Please cover the worm drive that tilts the robot's camera. Spray mist settles on it and it is wiped daily with disinfectant.

All sizes count from the tilt axis.

- Two cheeks to be covered: outer faces 27 mm each side, from 16 mm ahead to 36 mm behind, up to 28 mm above. They rise from a lid 49 mm below. The cover is lowered over them.
- M3 threads in the cheeks' outer faces, 6 mm ahead and 36 mm below.
- Spacers 14.4 mm across leave both sides on the axis and turn.
- The camera's fork: arms 31 mm each side; its cross-piece, 28 mm high, sweeps 41 mm from the axis, and its screw heads 38.8 mm, from 30° down to 60° up.
- A removable plate closes the back, 81 mm behind the axis, on two spacers at ±23 mm, 6 mm above.

The yearly need is 300, one for each robot.

The space beside the cheeks is the tight one: 4 mm to the fork's arms. The wall is 2.5 mm, and at the axis the outside is 29.8 mm from the middle. That leaves 0.3 mm inside and 1.2 mm outside. The sides close in toward the front, so at the cheeks' front edges only 0.13 mm is left inside. A moulding can scatter by as much, so the 54.26 mm between the walls there must be toleranced +0.3/0; the room outside allows it. The model doesn't carry this tolerance yet.

It is moulded in flame-retardant PC-ABS and painted white against the cleaners. The form is open at the back and underneath. The back lets the core out, helped by sides that widen by 0.6° toward it; the open underside lets the cover drop over the cheeks.

Holes across the pull would need slides in the tool. They are drilled in a jig instead: 15 mm for the turning spacers and 3.4 mm for the two screws.

The top has no breather: a hole there would face up, where mist settles and the cloth passes, and let disinfectant in to the worm drive. The 0.3 mm gaps round the two spacers let the air through: together they open 28 mm², against the 20 mm² of a 5 mm breather.

The front stands only 20.5 mm ahead of the axis, with its upper edge well rounded, so the fork's cross-piece sweeps past. Behind, the form runs into a round dome of 48 mm radius that ends at the back plate.

CAD program (CadQuery, mm):

```python
"""Tilt cover. The tilt axis runs along x at y = -36, z = 1232; z is up, and +y is toward the back."""

import math
import cadquery as cq

CLEAR = {2.5: 2.9, 3: 3.4, 4: 4.5, 5: 5.5, 6: 6.6}
HOUSING_TOP = 1183
COVER_T = 2.5
TILT_Y = -36
TILT_Z = 1232
YOKE_TOP = 1260
KNUCKLE_X = 29.8
KNUCKLE_BACK = 45
DOME_Z, DOME_R = 1244, 48


def knuckle(inset, past=0):
    """The camera's stand: a knuckle over the tilt gear, and the round dome behind it; past runs it out through its open back and underside."""
    front, top, back, foot = TILT_Y - 20.5 + inset, YOKE_TOP + 6 - inset, KNUCKLE_BACK + past, HOUSING_TOP - past
    crown = (TILT_Y + 5 + inset / 2, top)
    brow = (front, TILT_Z + 9 - inset / 3)
    body = (
        cq.Workplane("YZ", origin=(-40, 0, 0))
        .polyline([(front, foot), (back, foot), (back, top + 2), crown, brow])
        .close()
        .extrude(80)
        .edges(cq.selectors.NearestToPointSelector((0, *crown)))
        .fillet(12 - inset)
        .edges(cq.selectors.NearestToPointSelector((0, *brow)))
        .fillet(20 - inset)
    )
    sides = (
        cq.Workplane("XY", origin=(0, 0, foot))
        .polyline([(s * (knuckle_half(y) - inset), y) for s, y in ((1, -70), (1, back), (-1, back), (-1, -70))])
        .close()
        .extrude(120)
    )
    dome = (
        cq.Workplane("YZ")
        .moveTo(-20 + inset, DOME_Z + 20 - inset / 2)
        .threePointArc((-2 + inset / 2, DOME_Z + 39 - 0.9 * inset), (22, DOME_Z + DOME_R - 0.5 - inset))
        .lineTo(back, DOME_Z + DOME_R - inset + past / 44)
        .lineTo(back, DOME_Z)
        .lineTo(-20 + inset, DOME_Z)
        .close()
        .revolve(360, (0, DOME_Z, 0), (1, DOME_Z, 0))
    )
    return body.intersect(sides).union(dome)


def knuckle_half(y):
    return KNUCKLE_X + (y - TILT_Y) * math.tan(math.radians(0.6))


COVER_SCREW = (-42, 1196)
# For the spacers, whose gaps also let the air through, and the screws
COVER_HOLES = [(15, (TILT_Y, TILT_Z)), (CLEAR[3], COVER_SCREW)]


def tilt_cover_blank():
    return knuckle(0).cut(knuckle(COVER_T, 5))


result = tilt_cover_blank()
for d, spot in COVER_HOLES:
    result = result.cut(cq.Workplane("YZ", origin=(-40, 0, 0)).moveTo(*spot).circle(d / 2).extrude(80))
```
